A hand tool's universal joint turns on two of these, so we need 12,000 a year. Each one passes through a steel block 12 mm wide with a 5 mm hole, which swings on it, through a disc spring of 5.2 mm bore beside the block, and through the two ears of a fork either side. The ears start 6.1 mm from the middle and have 5 mm holes, each opening through a 118 degree countersink to 6 mm diameter at 8.5 mm from the middle.

The fork is a 19 mm round body, and nothing may stand outside it. At 30 N m each ear pushes on the pin with 2,000 N, at a lever of up to 3 mm from where the block holds it. It must never work loose or come out, and fitting it must not pinch the fork. Expect oil and some damp.

At 4.9 mm the shank runs free in the block, and it sees 2,000 x 3 / 11.6 = about 520 MPa. Soft rivet wire would take a set, yet an end has to be spread to lock the pin in. So I use 23MnB4 boron steel, cold headed from annealed wire, induction hardened along shank and neck only, and blackened.

Under the 5.9 mm head, the knurled neck is 5.1 mm over its crests and tight in its 5 mm hole, so the pin doesn't turn in the fork. The soft tail is spread after fitting. It fills the other ear's hole and the 6 mm countersink, overlapping the hole by 0.5 mm a side, and is spread only to a set depth so that the ears aren't drawn together.

Both ends are domed about the pin's middle and 18.8 mm apart, so they lie within the round body. Each has a small central hollow.

The part in CadQuery (millimetres):

```python
"""Pivot pin. As riveted: the knurled neck is tight in one ear; the tail fills the other ear and its countersink."""

from math import radians, tan
import cadquery as cq

BODY_D = 19
SLOT_W = 12.2
HOLE_D = 5
SEAT_D = 6  # countersink for the pin's ends
SEAT_DEPTH = 1
POINT = 118  # cone of the pin seats
PIN_D = HOLE_D - 0.1  # the shank is hardened into both ears; the tail stays soft for riveting
PIN_L = 18.9  # both ends are domed about the pin's middle, and lie within the body
KNURL_D = HOLE_D + 0.1  # over the crests of the neck under the head, tight in its ear
NECK_RUN = 0.3
HEAD_D = SEAT_D - 0.1
HEAD_R = 0.3
HOLLOW_D = 1.6
HOLLOW_DEPTH = 0.6


def point_length(d):
    """Length of a seat's cone from its tip to the diameter d."""
    return d / 2 / tan(radians(POINT / 2))


SEAT_TIP = BODY_D / 2 - SEAT_DEPTH - point_length(SEAT_D)


def pin_end(neck, head):
    """Half of a pin from its middle: the shank, the neck in the ear, and the domed end with its hollow."""
    top, ear = PIN_L / 2, SLOT_W / 2
    return (
        cq.Workplane("XZ")
        .polyline([
            (0, 0), (PIN_D / 2, 0), (PIN_D / 2, ear), (neck / 2, ear + NECK_RUN),
            *[(d / 2, SEAT_TIP + point_length(d)) for d in (neck, head)],
            (head / 2, top), (HOLLOW_D / 2, top), (0, top - HOLLOW_DEPTH),
        ])
        .close()
        .revolve(360, (0, 0, 0), (0, 1, 0))
        .intersect(cq.Workplane("XY").sphere(top))
        # the rim of the dome
        .edges("%CIRCLE")
        .filter(lambda e: abs(e.radius() - head / 2) < 1e-3)
        .edges(">Z")
        .fillet(HEAD_R)
    )


head = pin_end(KNURL_D, HEAD_D)
tail = pin_end(HOLE_D, SEAT_D).rotate((0, 0, 0), (1, 0, 0), 180)

result = head.union(tail)
```
